At the back of a patrol robot, near the floor, a controller and a charging block stand on a flat lid and need a cover that takes the odd knock from shoes and trolleys. From the centreline, the floor and the lid's face: four spacers, 45 mm long with M4 threads, stand at ±72 mm, 71 and 206 up. The charging block pushes two bosses out through the cover, each 42 x 28 mm, centred at ±30, 91 up, and 47 mm long. The controller fills ±62 from 119 to 197 up and is 28 mm deep. The lid's own screws at ±100 must stay in reach of a key, neighbouring covers begin at ±116, and the body hangs 229 mm up. Indoors, on mopped floors; 50 a year.

Knocks and a mopped floor call for steel: 1.5 mm DC01, tumbled to take the sharp edges off and powder-coated.

The cover is a shallow pan, 174 mm wide and 167 high, from 55 to 222 mm above the floor. Its sides end at ±87, which leaves a key free way to the lid's screws. All four edges are bent back 45.5 mm deep, which stops 1 mm short of the lid, so the pan rests on its spacers and can't rattle on the lid.

The flanges stop 9 mm short of each corner. Open corners need no welding or grinding, and the brake can bend all four sides from one laser-cut blank.

Two windows of 44 x 30 mm leave 1 mm round the charging bosses, and four 4.5 mm holes take the M4 screws.

The part in CadQuery (millimetres):

```python
"""Rear cover. The origin is on the centreline and the floor, in the plane of the cover's outer face; y runs towards the lid, whose face is at y = 46.5."""

import cadquery as cq

CLEAR = {2.5: 2.9, 3: 3.4, 4: 4.5, 5: 5.5, 6: 6.6, 8: 9}  # ISO 273 medium
COVER_T = 1.5
GROUND_CLEAR, DECK_Z = 55, 222
BOX_X, BOX_DEPTH = 87, 45  # half width of the cover; length of its spacers
BOX_SCREWS = [(x, z) for x in (-72, 72) for z in (71, 206)]
DOCK_Z = 91
CONTACT_X, CONTACT = 30, (36, 22)  # charging pads


def both(points):
    """The points and their mirror images across the centre line."""
    return [(s * u, v) for s in (1, -1) for u, v in points]


def block(half_width, y0, y1, z0, z1, axis, r):
    """A block across the centre line, with its two outer edges along the axis rounded."""
    return (
        cq.Workplane("XY", origin=(0, y0, z0))
        .box(2 * half_width, y1 - y0, z1 - z0, centered=(True, False, False))
        .edges(f"|{axis} and <Y")
        .fillet(r)
    )


windows = both([(CONTACT_X, DOCK_Z)])

low, high, deep, notch = GROUND_CLEAR, DECK_Z, BOX_DEPTH + 0.5, 9

# Sheet bent up at the left and right
sides = block(BOX_X, 0, deep, low + notch, high - notch, "Z", 2 * COVER_T).cut(
    block(BOX_X - COVER_T, COVER_T, deep, low + notch, high - notch, "Z", COVER_T)
)

# Sheet bent up at the top and bottom
ends = block(BOX_X - notch, 0, deep, low, high, "X", 2 * COVER_T).cut(
    block(BOX_X - notch, COVER_T, deep, low + COVER_T, high - COVER_T, "X", COVER_T)
)

screw_holes = cq.Workplane("XZ").pushPoints(BOX_SCREWS).circle(CLEAR[4] / 2).extrude(-COVER_T)
openings = (
    cq.Workplane("XZ")
    .pushPoints(windows)
    .rect(CONTACT[0] + 8, CONTACT[1] + 8)
    .extrude(-COVER_T)
    .edges("|Y")
    .fillet(4)
)

result = sides.union(ends).cut(screw_holes).cut(openings)
```
